- Pulls a robot finger's outer segment round as the inner segment curls, over about 55° of travel.
- Neighbours: a fixed stud on the finger's servo and a pin in the outer segment. Both are 2 mm in diameter and parallel, with their axes 28.7 mm apart.
- The link runs in a gap 1.7 mm wide, between the servo's case and the inner segment's side wall. The stud ends 0.3 mm short of that wall.
- Load: about 60 N of pull when the fingertip presses hardest.
- The gap is open to dust and damp hands, and will not be oiled.
- 160 a year.

A flat strip with two eyes does the whole job. It is cut by laser from 1 mm stainless sheet, which needs no coating that could wear off in the eyes. At 160 a year a stamping die would not pay.

The 1.7 mm gap sets the thickness. A 1 mm link leaves 0.7 mm of side play in all. It also cannot come off the stud, because only 0.3 mm is open between the stud's end and the wall. No clip or rivet head is needed.

The eyes are 2.2 mm, which lets them turn freely on 2 mm pins. The strip is 4.2 mm wide with round ends, so 1 mm of metal stands on each side of a hole. A pull of 60 N gives 60 / 2 = 30 MPa there, and the same pressure on the pins.

CAD program (FreeCAD, mm):

```python
"""Finger link."""

import math
import FreeCAD as App
import Part
from FreeCAD import Vector


def polar(radius, angle):
    return radius * math.cos(math.radians(angle)), radius * math.sin(math.radians(angle))


def strap(length, r):
    """A flat outline round two equal circles along y, joined by their tangents."""
    a, b, c = Vector(-r, 0, 0), Vector(0, -r, 0), Vector(r, 0, 0)
    d, e, f = Vector(r, length, 0), Vector(0, length + r, 0), Vector(-r, length, 0)
    return Part.Face(Part.Wire([
        Part.Arc(a, b, c).toShape(),
        Part.LineSegment(c, d).toShape(),
        Part.Arc(d, e, f).toShape(),
        Part.LineSegment(f, a).toShape(),
    ]))


FINGER_CURL = 16
PHALANX = 30
LINK_THROW = 4.5
LINK_STUD = polar(LINK_THROW, -40 - FINGER_CURL)
LINK_EYE = polar(LINK_THROW, 186)


def link_ends():
    """Stud and eye of a finger's link, about its knuckle."""
    curl = App.Rotation(Vector(1, 0, 0), -FINGER_CURL)
    return Vector(0, *LINK_STUD), curl.multVec(Vector(0, LINK_EYE[0], LINK_EYE[1] - PHALANX))


stud, eye = link_ends()
length = (eye - stud).Length
link = strap(length, 2.1).extrude(Vector(0, 0, 1))
for y in (0, length):
    link = link.cut(Part.makeCylinder(2.2 / 2, 1, Vector(0, y, 0)))

result = link
Part.show(result)
```
